This piece carries the ground coffee in a stovetop coffee maker and lets water rise into it without letting grounds fall through. It is held at its edge by the coffee basket, in a groove of 0.9 mm inside radius centred at 30 mm from the axis; above the groove the basket's wall is rolled inward to 29.9 mm radius. Water comes from a tube with a 9.2 mm bore and spreads in a cone below. Openings may be at most 1 mm wide, and together they must exceed the tube's area. A spoon presses the coffee down with up to 20 N. To save room for coffee, nothing should stand more than 3 mm above the rim's underside. It works in water and steam at up to 135 °C, and 20,000 are needed each year.

A disc of 0.4 mm grade 2 titanium is enough. Supported at its edge, taken as flat and with the coffee spreading the load, it sees 1.24 × 20 / (π × 0.4²) = 49 MPa, or about 62 MPa once the metal lost to the holes is counted. A dome of 1.5 mm stiffens it further, and its top is 1.9 mm above the rim's underside.

The radius is 30.88 mm, so that both corners of the cut edge touch the groove's curve. The rolled wall then laps the rim by 1 mm.

There are 169 holes of 0.8 mm, in seven rings 3.8 mm apart round a central one. They give 85 mm² against the tube's 66 mm². The holes end at 27 mm radius, which leaves a plain rim for the groove. The disc is blanked, domed, then perforated and deburred.

The model, in CadQuery:

```python
"""Lower filter."""

from math import asin, cos, pi, sin, sqrt
import cadquery as cq

SHEET = 0.4  # the disc's thickness
DRAW_R, BLEND_R = 1.2, 4  # drawn corners
FILTER_HOLE, FILTER_PITCH, FILTER_RINGS = 0.8, 3.8, 7
LOWER_DOME_R, LOWER_RISE = 28.5, 1.5
BASKET_T = 0.3
BASKET_R = 31.2
LOWER_R = BASKET_R - DRAW_R + sqrt((DRAW_R - BASKET_T) ** 2 - (SHEET / 2) ** 2)


def filter_holes():
    points = [(0, 0)]
    for n in range(1, FILTER_RINGS + 1):
        for k in range(6 * n):
            angle = 2 * pi * k / (6 * n)
            points.append((n * FILTER_PITCH * cos(angle), n * FILTER_PITCH * sin(angle)))
    return points


def dome(radius):
    """The lower filter's convex disc, with a flat rim out to this radius."""
    sphere_r = (LOWER_DOME_R**2 + LOWER_RISE**2) / (2 * LOWER_RISE)
    sphere_z = LOWER_RISE - sphere_r
    blend_x = sqrt((sphere_r + BLEND_R) ** 2 - (BLEND_R - sphere_z) ** 2)
    angle = asin(blend_x / (sphere_r + BLEND_R))  # where the dome meets the blend

    def on_dome(a, height):
        r = sphere_r + height
        return (r * sin(a), sphere_z + r * cos(a))

    def on_blend(a, height):
        r = BLEND_R - height
        return (blend_x - r * sin(a), BLEND_R - r * cos(a))

    return (
        cq.Workplane("XZ")
        .moveTo(0, LOWER_RISE)
        .threePointArc(on_dome(angle / 2, 0), on_dome(angle, 0))
        .threePointArc(on_blend(angle / 2, 0), (blend_x, 0))
        .lineTo(radius, 0)
        .lineTo(radius, SHEET)
        .lineTo(blend_x, SHEET)
        .threePointArc(on_blend(angle / 2, SHEET), on_dome(angle, SHEET))
        .threePointArc(on_dome(angle / 2, SHEET), (0, LOWER_RISE + SHEET))
        .close()
        .revolve(360, (0, 0, 0), (0, 1, 0))
    )


disc = dome(LOWER_R)

holes = (
    cq.Workplane("XY")
    .pushPoints(filter_holes())
    .circle(FILTER_HOLE / 2)
    .extrude(2 * (LOWER_RISE + SHEET))
)

result = disc.cut(holes)
```
